- Slides along the upright spine of a vacuum lifting yoke and carries a crossbar with two suction cups. It is set by hand to suit the pane.
- Datum: spine axis. Spine: 50 mm square tube, zinc-plated, with 7.5 mm holes every 50 mm in its back.
- Crossbar: 40 mm square, lies across the front of this part and is welded to it.
- A knob with an M10 stud and a 7 mm dog point enters the spine's holes from behind, at mid-length. Its nut is 17 mm across flats.
- Load: 1.9 kN of glass, 139 mm in front of the spine axis, in any direction as the yoke turns.
- Must slide freely when wet or gritty.
- 300 a year, two to each machine.

Stock square tube already has the shape: 60 x 60 x 4 mm leaves 52 mm inside, 1 mm of room on each side of the spine. That slides with grit and plating in the way, but only without the weld bead inside the tube, which can stand 1 mm high or more. The knob takes up the play once it is tightened.

Length fights canting. The glass pulls 1.9 kN × 139 mm = 264 N·m, which the sleeve passes on as a pair of forces. The tight knob holds the sleeve's back clear of the spine, so they act at the knob and at one end of the front, 55 mm apart. They are about 4.8 kN, which puts 83 N/mm² on the 58 mm² of the M10 stud. At a length of 110 mm, 2 mm of total play lets the crossbar lean by only 1° before clamping. It is also nearly three times the crossbar's 40 mm, so there is a clear run for the welds on its front.

Length doesn't help when the yoke is turned and the spine lies level. The same 264 N·m then twist the sleeve round the spine, and the forces act at the knob and at one edge of the spine's flat front, only 19 mm off the middle. They reach up to 14 kN, or 240 N/mm² on the stud, so the knob needs a stud of class 5.8. Whether the 4 mm wall under the nut takes this without bulging is still to be tried with the full load. If it gives, the square sleeve can turn by about 3° on the spine and no further.

I use S355 tube, ordered with its inner weld bead removed, sawn square and deburred inside. The one machined feature is an 11 mm hole in the middle of the back, over which the knob's nut is welded. It lets the M10 stud through to press on the spine and drop its point into a hole.

The part in CadQuery (millimetres):

```python
"""Spine sleeve."""

import cadquery as cq

YOKE_WALL, YOKE_CORNER = 4, 6
SPINE_SLEEVE = (60, YOKE_WALL)
SPINE_SLEEVE_L = 110


def hollow_section(w, h, wall, length, r):
    outer = cq.Workplane("XY").box(w, h, length).edges("|Z").fillet(r)
    inner = cq.Workplane("XY").box(w - 2 * wall, h - 2 * wall, length).edges("|Z").fillet(r - wall)
    return outer.cut(inner)


side, wall = SPINE_SLEEVE
piece = hollow_section(side, side, wall, SPINE_SLEEVE_L, YOKE_CORNER)
bore = cq.Workplane("XZ", origin=(0, side / 2, 0)).circle(11 / 2).extrude(wall)

result = piece.cut(bore)
```
